The front of a bomb disposal robot's hull strikes kerbs and debris that pass between its tracks. It needs a replaceable guard that also carries the front driving camera.

- The hull's nose has three flat faces, joined by corners of 10 mm outside radius: a vertical one 67 mm high, an upper one 75 mm long that leans back 37° from vertical, and a lower one over 150 mm long that leans back 58°.
- The guard covers the first two faces and at least 50 mm of the third.
- Towing eyes stand out past these faces, 204 mm each side of the centre line.
- M4 threads lie along the middle of the upper face, 60 and 180 mm each side of centre.
- The camera sits on the guard at the middle of the vertical face. Its 18 mm neck passes into the hull, and its two M4 screws stand 22 mm each side.
- The hull is sealed to IP65. The neck's hole in it, 19 mm wide, and all the M4 threads go right through its 4 mm skin.
- Outdoor use, 30 a year.

The guard has to follow three faces closely and come off when it is battered. One bent sheet does that: 3 mm aluminium 5052-H32, laser-cut, with two bends and a powder coat. The inside bend radius is 10 mm, the same as the hull's corners, so the sheet lies flat on all three faces.

It is 400 mm wide, which leaves 4 mm to the towing eyes on each side. The lower leg runs about 71 mm under the nose, so what strikes it meets a sloping face and not an edge. It ends about 155 mm above the ground and the hull's floor lies at 100 mm: a kerb of a height between these passes beneath the guard and meets the bare hull, which slopes alike.

Four 4.8 mm holes take the M4 screws on the upper face. The camera has a 20 mm hole for its neck and two of 5.5 mm for its screws. These are generous because hole positions shift across a bend, and the threads in the hull are already fixed. The camera's screws also hold the vertical face, so the lower leg needs none.

The sheet alone keeps no water out, as rain runs behind it to the holes in the hull. A bead of sealant therefore goes round every hole behind the sheet, and more under the camera and all six screw heads. It is renewed whenever the guard comes off.

The part in build123d (millimetres):

```python
"""Nose plate, drawn in its place on the robot: the nose points to -x, y = 0 is the centre line, and z counts up from the ground."""

from build123d import *

CLEAR = {3: 3.4, 4: 4.5, 5: 5.5, 6: 6.6, 8: 9}
HULL_HALF, HULL_TOP, HULL_FLOOR, HULL_REAR, DECK_FRONT = 210, 363, 100, 595, -330
SIDE_T = 6
SHELL_T = 4
SHELL_R = 6
INNER_HALF = HULL_HALF - SIDE_T
HULL_LINE = [(DECK_FRONT, HULL_TOP), (-495, 322), (-540, 262), (-540, 195), (-390, HULL_FLOOR), (435, HULL_FLOOR), (HULL_REAR, 135), (HULL_REAR, HULL_TOP)]
NOSE_PLATE_T, NOSE_PLATE_R, NOSE_SCREWS = 3, SHELL_R + SHELL_T, [(0, y) for y in (-180, -60, 60, 180)]
POD_SCREWS = [(0, -22), (0, 22)]
POD_NECK = 18
UP = (Align.CENTER, Align.CENTER, Align.MIN)
MIDDLE = [(0, 0)]


def outline(points):
    """A sketch through (x, y) or (x, y, corner radius)."""
    with BuildSketch() as sketch:
        Polygon(*[p[:2] for p in points], align=None)
        for x, y, radius in (p for p in points if len(p) > 2):
            fillet(sketch.vertices().sort_by_distance((x, y, 0))[0], radius)
    return sketch.sketch


def slab(sketch, z0, z1, plane=Plane.XY, mode=Mode.ADD):
    extrude(plane.offset(z0) * sketch, amount=z1 - z0, dir=plane.z_dir, mode=mode)


def about(size, centre=0):
    return centre - size / 2, centre + size / 2


def boss(d, z0, z1, at=MIDDLE, plane=Plane.XY, mode=Mode.ADD):
    with Locations(*[plane.location * Pos(x, y, min(z0, z1)) for x, y in at]):
        Cylinder(d / 2, abs(z1 - z0), align=UP, mode=mode)


def bore(d, z0, z1, at=MIDDLE, plane=Plane.XY):
    boss(d, z0, z1, at, plane, Mode.SUBTRACT)


def beside(line, gap):
    """The polyline that runs gap to the left of line."""
    ways = [(Vector(b) - Vector(a)).normalized() for a, b in zip(line, line[1:])]
    lefts = [Vector(-w.Y, w.X) for w in ways]
    return [tuple(Vector(p) + (a + b) * (gap / (1 + a.dot(b))))[:2] for p, a, b in zip(line, [lefts[0], *lefts], [*lefts, lefts[-1]])]


def folded(line, t, r, width):
    """Sheet of thickness t on the left of a line in XZ, bent to the inside radius r."""
    left = [(b[0] - a[0]) * (c[1] - b[1]) > (b[1] - a[1]) * (c[0] - b[0]) for a, b, c in zip(line, line[1:], line[2:])]
    other = beside(line, t)
    near = [line[0], *[(*p, r + t * turn) for p, turn in zip(line[1:], left)], line[-1]]
    far = [other[0], *[(*p, r + t * (not turn)) for p, turn in zip(other[1:], left)], other[-1]]
    slab(outline(near + far[::-1]), *about(width), Plane.XZ)


def facet(a, b):
    """The plane on the middle of a line in XZ: x along the line, z to its right."""
    return Plane(((a[0] + b[0]) / 2, 0, (a[1] + b[1]) / 2), x_dir=(b[0] - a[0], 0, b[1] - a[1]), z_dir=(b[1] - a[1], 0, a[0] - b[0]))


NOSE_TOP, NOSE_SLOPE, NOSE_FRONT = (facet(*HULL_LINE[k:k + 2]) for k in range(3))
NOSE_PLATE_LINE = beside([*HULL_LINE[1:4], (-480, 157)], -NOSE_PLATE_T)

with BuildPart() as plate:
    folded(NOSE_PLATE_LINE, NOSE_PLATE_T, NOSE_PLATE_R, 2 * INNER_HALF - 8)
    bore(4.8, 0, NOSE_PLATE_T, NOSE_SCREWS, NOSE_SLOPE)
    bore(POD_NECK + 2, 0, NOSE_PLATE_T, MIDDLE, NOSE_FRONT)
    bore(CLEAR[5], 0, NOSE_PLATE_T, POD_SCREWS, NOSE_FRONT)

result = plate.part
```
